Close the front of a fan wheel with a ring that guides the air from the eye into the blades. Datum: the plane where the blades' outer parts end, forward positive.

The wheel is PA6-GF30, 222 mm across, with 16 evenly spaced blades. On each, a tenon of 6 × 1.8 mm stands 2 mm forward of the datum, centred at a radius of 105 mm, its length at 26° to the tangent, with the outer end anticlockwise of the inner one as seen from the front. Eight of them, every second one, also have studs that are melted into heads by an ultrasonic horn. Further in, the blades' front edges will be cut to follow your inner face, up to +21.

A fixed inlet cone, 170.8 mm outside, reaches back to +24. Overlap it, with 1 to 3 mm of running gap.

Speed is 2,560 rpm, in air up to 60 °C. Balance matters, so it must stay round. 30,000 a year.

Made of the wheel's own PA6-GF30, the ring grows with it when warm, so the tenons are not strained. It is injection moulded with an even 2 mm wall, fed at six places round the eye to keep it round.

The outer part is a flat rim, out to 222 mm. The horn needs that flat to bear on. Sixteen slots of 6.15 × 1.95 mm take the tenons with 0.15 mm of play, and the 2 mm rim brings the plain ones flush.

Inward, the wall curves forward into an eye of 174 mm bore, ending at +28.5. It overlaps the cone by 4.5 mm with a gap of 1.6 mm. The curve turns the air from axial to radial without a sharp edge.

Spin hardly loads it: density times rim speed squared, 1,360 × 29.8², is about 1.2 MPa.

CAD program (FreeCAD, mm):

```python
"""Impeller front ring. Its eye laps the inlet cone; its flat rim, on which the staking horn bears, has a slot for each blade's tenon.

The brief's datum lies at z = 77, and z runs backward: forward is -z.
"""

import math

import FreeCAD as App
import Part
from FreeCAD import Vector

WHEEL_R = 111
BLADES = 16
BLADE_PHASE = 4
BLADE_ARC = [(85.5, 0), (97, -16.7), (108.5, -29.8)]  # radius and angle: 21 degrees to the tangent at the nose, 27 at the tail
RING_T, RING_Z, EYE_R, EYE_Z = 2, 77, 87, 48.5  # the eye laps the inlet cone by 4.5, and runs 1.6 from it
RING = [(EYE_R, EYE_Z), (EYE_R + 0.2, 58, 12), (96.5, RING_Z, 9), (WHEEL_R, RING_Z)]
TENON_AT, TENON, TENON_PLAY = 0.87, (6, 1.8), 0.15  # how far along the blade; length and width
BLADE = Part.Arc(
    *(Vector(r * math.cos(math.radians(a)), r * math.sin(math.radians(a)), 0) for r, a in BLADE_ARC)
).toShape()


def legs(rows, wall=0):
    """The straight legs of rows and the rounded corners between them, moved by wall to the right."""
    points = [Vector(row[0], 0, row[1]) for row in rows]
    ways = [(b - a).normalize() for a, b in zip(points, points[1:])]
    shifts = [Vector(way.z, 0, -way.x) * wall for way in ways]
    edges = []
    start = points[0] + shifts[0]
    for i, row in enumerate(rows[1:-1]):
        corner, radius = points[i + 1], row[2]
        v, w = ways[i], ways[i + 1]
        half_turn = v.getAngle(w) / 2
        trim = radius * math.tan(half_turn)
        end = corner - v * trim + shifts[i]
        middle = corner + (w - v).normalize() * (radius / math.cos(half_turn) - radius + wall)
        following = corner + w * trim + shifts[i + 1]
        edges += [Part.LineSegment(start, end).toShape(), Part.Arc(end, middle, following).toShape()]
        start = following
    edges.append(Part.LineSegment(start, points[-1] + shifts[-1]).toShape())
    return edges


def section(rows, wall):
    """A half section through rows: a skin of thickness wall to the right of the open line."""
    near, far = legs(rows), legs(rows, wall)
    first, last = (
        Part.LineSegment(near[i].Vertexes[i].Point, far[i].Vertexes[i].Point).toShape()
        for i in (0, -1)
    )
    return Part.Face(Part.Wire([*near, last, *far[::-1], first]))


ring = section(RING, RING_T).revolve(Vector(0, 0, 0), Vector(0, 0, 1), 360)

tenon_param = BLADE.getParameterByLength(TENON_AT * BLADE.Length)
tenon, way = BLADE.valueAt(tenon_param), BLADE.tangentAt(tenon_param)
tenon_angle = math.degrees(math.atan2(way.y, way.x))

length, width = (size + TENON_PLAY for size in TENON)
x, y = (length - width) / 2, width / 2
outline = [
    Part.LineSegment(Vector(-x, -y, 0), Vector(x, -y, 0)),
    Part.Arc(Vector(x, -y, 0), Vector(x + y, 0, 0), Vector(x, y, 0)),
    Part.LineSegment(Vector(x, y, 0), Vector(-x, y, 0)),
    Part.Arc(Vector(-x, y, 0), Vector(-x - y, 0, 0), Vector(-x, -y, 0)),
]
slot = Part.Face(Part.Wire([curve.toShape() for curve in outline])).extrude(Vector(0, 0, -RING_T))
slot.Placement = App.Placement(Vector(tenon.x, tenon.y, RING_Z), App.Rotation(Vector(0, 0, 1), tenon_angle))
slots = [
    slot.rotated(Vector(0, 0, 0), Vector(0, 0, 1), BLADE_PHASE + i * 360 / BLADES)
    for i in range(BLADES)
]

result = ring.cut(slots)
Part.show(result)
```
